This is the lowest layer of insulation in a 950 °C box furnace, between the steel floor and the hearth. Zero is the middle of the floor area; x runs to the right, y to the rear.

- The outer walls of the lining enclose 930 (x) × 1,340 (y). The inner walls have to stand on this layer.
- Above it lies 50 mm of board with 0.03 W/mK, cut down to 20 mm over an air duct 174 wide.
- A cooling-air throat, 140 × 174 outside with corners of radius 32, passes through at x −193, y −208.
- The steel floor must stay below 70 °C in a 25 °C room.
- Piers press with up to 1.2 kN each on 130 × 80 mm, through the layers above.
- Fifteen are needed a year. Each is slid into the casing frame from the front and lowered on to the floor.

Heat decides the thickness. I use board in a microporous grade, 0.03 W/mK, and make it 40 mm thick. With the 50 mm above, the floor passes 0.03 × 900/0.09 = 300 W/m². At about 10 W/m²K to the room, the steel ends up some 30 K above it, near 55 °C. The upper board alone would pass 540 W/m² and bring the steel to about 79 °C. Under the air duct only 20 + 40 = 60 mm of board is left. It passes 0.03 × 880/0.06 = 440 W/m², which brings the steel to about 69 °C there. That is only 1 K under the limit, and still to be tested.

The board fills the whole 930 × 1,340 and runs on under the inner walls, so no joint at their feet leads straight down to the steel. A pier's load is 1,200/(130 × 80) = 0.12 N/mm² even before the bricks spread it.

It is sawn to size in one piece and laid dry. The opening for the throat is routed with 0.2 mm of play all round, so the throat drops in without leaving a gap for heat.

The model, in build123d:

```python
"""Floor board. Runs on under the hot layer of all four walls."""

from build123d import *

CUT = Mode.SUBTRACT
WIDTH = 1300
LEG_WALL = 4
RAIL = 50
MID_RAIL_Y = 510
POST = 60
BAR = 40
PLATE_T = 6
POST_X = WIDTH / 2 - LEG_WALL - POST / 2
INNER_X = POST_X - POST / 2
CASE_Z0 = 650
FLOOR_T = 3
FLOOR_TOP = CASE_Z0 + FLOOR_T
BOARD = 100
SIDE_BOARD = 120
FLOOR_BOARD = 40
BRICK_W = 114
BRICK_ROWS = 10
AIR_THROAT_WALL = 20
AIR_THROAT_R = 12
LINING_X = INNER_X - 1
HOT_LAYER_X = LINING_X - SIDE_BOARD
ROOM_Y0, ROOM_L = PLATE_T + BAR + 2 * BOARD, BRICK_ROWS * BRICK_W
BLOWER_PLATE_T = 6
BLOWER_X = -350
BLOWER_Y = MID_RAIL_Y + RAIL / 2 + BLOWER_PLATE_T
SCROLL_W, OUTLET_X0, OUTLET_X1 = 134, 107, 207
AIR_X, AIR_Y = BLOWER_X + (OUTLET_X0 + OUTLET_X1) / 2, BLOWER_Y + SCROLL_W / 2
AIR_W, AIR_L = OUTLET_X1 - OUTLET_X0 - 4, SCROLL_W - 4
HEARTH = Pos(0, ROOM_Y0 + ROOM_L / 2, FLOOR_TOP)
AIR_THROAT_W, AIR_THROAT_L = AIR_W + 4, AIR_L + 4


def pad(w, h, r, z0, z1, at=(0, 0), mode=Mode.ADD):
    """A rectangle with corner radius r, from z0 to z1."""
    with BuildSketch(Plane.XY.offset(z0)) as outline:
        with Locations(at):
            RectangleRounded(w, h, r) if r else Rectangle(w, h)
    extrude(outline.sketch, amount=z1 - z0, mode=mode)


def air_throat_outline(wall, mode=Mode.ADD, at=(0, 0)):
    pad(AIR_THROAT_W + 2 * wall, AIR_THROAT_L + 2 * wall, AIR_THROAT_R + wall, 0, FLOOR_BOARD, at, mode)


with BuildPart() as board:
    pad(2 * HOT_LAYER_X, ROOM_L + 2 * BOARD, 0, 0, FLOOR_BOARD)
    air_throat_outline(AIR_THROAT_WALL + 0.2, CUT, (AIR_X, AIR_Y - HEARTH.position.Y))

result = board.part
```
